The screws that hold a robot's body shells sit in a long opening on its right flank. They need a cover that staff can take off by hand, with no fixings in sight.

Sizes in mm; heights from the floor, x from the robot's centre.
- The opening is 42 wide with round ends, from 388 to 745. Below it the shells have a notch for a fingernail.
- The body's surface has radius 208 above height 600, and flares below on one arc to 243 at height 222. The cover must lie flush.
- Screw heads come within 2.3 of that surface, at heights 604, 508 and 428. They stand in pairs, 8.5 to each side of the opening's middle, and the shells' lugs under them leave a slit 3 wide along it.
- Behind is a steel rail with its face at x 199, from 400 to 851. It has windows from 520 to 566 and from 638 to 674.

The setting is a hotel corridor. 1,500 a year.

Steel lies right behind the opening, so magnets can hold the cover, with no fixing outside. The strip is moulded in dark ABS, which follows the body's curve and includes the magnet seats.

The screw heads leave 2.3 mm, so the wall is 2 mm. All round, 0.3 mm of gap lets the strip drop in without rubbing.

Two round seats reach back to the rail and each take a magnet of 8 x 3 mm. They stand at 690 and 450 mm, where the rail is solid, clear of both its windows. Because the seats touch the rail, they also set the strip flush and carry a push on it. With a plain step in the bore to stop the magnet, their walls would be 2.5 mm thick where they join the 2 mm strip, and would sink its outer face in two visible rings. So the seats are tubes, 10.4 mm outside and 1.2 mm thick at the strip. The 8.1 mm bore carries on to the strip's wall with a slight draft, and three ribs in it, at most 1 mm thick, stop the magnet.

A thin wall bends easily, so a rib 1.2 mm thick and 5 mm deep runs from 570 to 685 mm, below the upper magnet. It stays 2 mm off the rail, and passes through the slit between the lugs with almost 0.9 mm to spare on each side. To remove the strip, a nail in the notch lifts its foot and the magnets let go one after the other.

CAD program (CadQuery, mm):

```python
"""Side strip."""

import math
import cadquery as cq

BODY_R, WAIST_Z = 208, 600  # straight above the waist, one long arc below
FOOT_R, FOOT_Z = 243, 222
SEAM = 0.3  # the gap all round, between the strip and its opening
RIB_DRAFT = 0.6
STRIP_W, STRIP_Z, STRIP_T = 42, (388, 745), 2
SPINE, SPINE_Z = (1.2, 5), (570, 685)  # the rib that stiffens a strip under its upper magnet
LUG_X = 199
MAGNET_Z, MAGNET_D, MAGNET_T = (690, 450), 8, 3
SEAT_WALL, STOP_RIB = 1.2, (2, 0.8)  # a seat's wall, and the ribs that stop its magnet: thin, so that the strip's face doesn't sink


def tan(degrees):
    return math.tan(math.radians(degrees))


def rod(d, start, end, taper=0):
    """A round bar from one point to another, which narrows by the taper."""
    start = cq.Vector(*start)
    way = cq.Vector(*end) - start
    if taper:
        bar = cq.Solid.makeCone(d / 2, d / 2 - way.Length * tan(taper), way.Length, start, way)
    else:
        bar = cq.Solid.makeCylinder(d / 2, way.Length, start, way)
    return cq.Workplane(obj=bar)


def rib(width, height, x, length):
    """A rib along x, which widens by the draft towards the strip's wall."""
    growth = 2 * length * tan(RIB_DRAFT)
    return (
        cq.Workplane("YZ", origin=(x, 0, 0))
        .rect(width, height)
        .workplane(offset=length)
        .rect(width + growth, height + growth)
        .loft(ruled=True)
    )


def body_radius(z):
    flare = ((WAIST_Z - FOOT_Z) ** 2 + (FOOT_R - BODY_R) ** 2) / (2 * (FOOT_R - BODY_R))
    return BODY_R + flare - math.sqrt(flare ** 2 - max(WAIST_Z - z, 0) ** 2)


def body_solid(inset=0, low=FOOT_Z - 10):
    """The body as one turned solid, its seam at +y, clear of the strip."""
    arc = [(body_radius(z) - inset, z) for z in (low, (low + WAIST_Z) / 2, WAIST_Z)]
    return (
        cq.Workplane("YZ")
        .moveTo(*arc[0])
        .threePointArc(arc[1], arc[2])
        .lineTo(BODY_R - inset, 920)
        .lineTo(0, 920)
        .lineTo(0, low)
        .close()
        .revolve(360, (0, 0, 0), (0, 1, 0))
    )


strip = (
    cq.Workplane("YZ")
    .center(0, sum(STRIP_Z) / 2)
    .slot2D(STRIP_Z[1] - STRIP_Z[0] - 2 * SEAM, STRIP_W - 2 * SEAM, 90)
    .extrude(260)
    .intersect(body_solid())
    .cut(body_solid(STRIP_T, FOOT_Z))
)

back = BODY_R - STRIP_T
spine = rib(SPINE[0], SPINE_Z[1] - SPINE_Z[0], back - SPINE[1], SPINE[1] + 1)
strip = strip.union(spine.translate((0, 0, sum(SPINE_Z) / 2)))

for z in MAGNET_Z:  # seats for the magnets: tubes that end inside the strip's wall
    stop, root = LUG_X + MAGNET_T, body_radius(z) - 1
    seat = (
        rod(MAGNET_D + 2 * SEAT_WALL, (root, 0, z), (LUG_X, 0, z), RIB_DRAFT)
        .cut(rod(MAGNET_D + 0.1, (LUG_X, 0, z), (stop, 0, z)))
        .cut(rod(MAGNET_D + 0.1, (stop, 0, z), (root, 0, z), RIB_DRAFT))
    )
    stop_rib = rib(*STOP_RIB, stop, root - stop).translate((0, MAGNET_D / 2 - 0.5, 0))
    for angle in (90, 210, 330):
        seat = seat.union(stop_rib.rotate((0, 0, 0), (1, 0, 0), angle).translate((0, 0, z)))
    strip = strip.union(seat)

result = strip
```
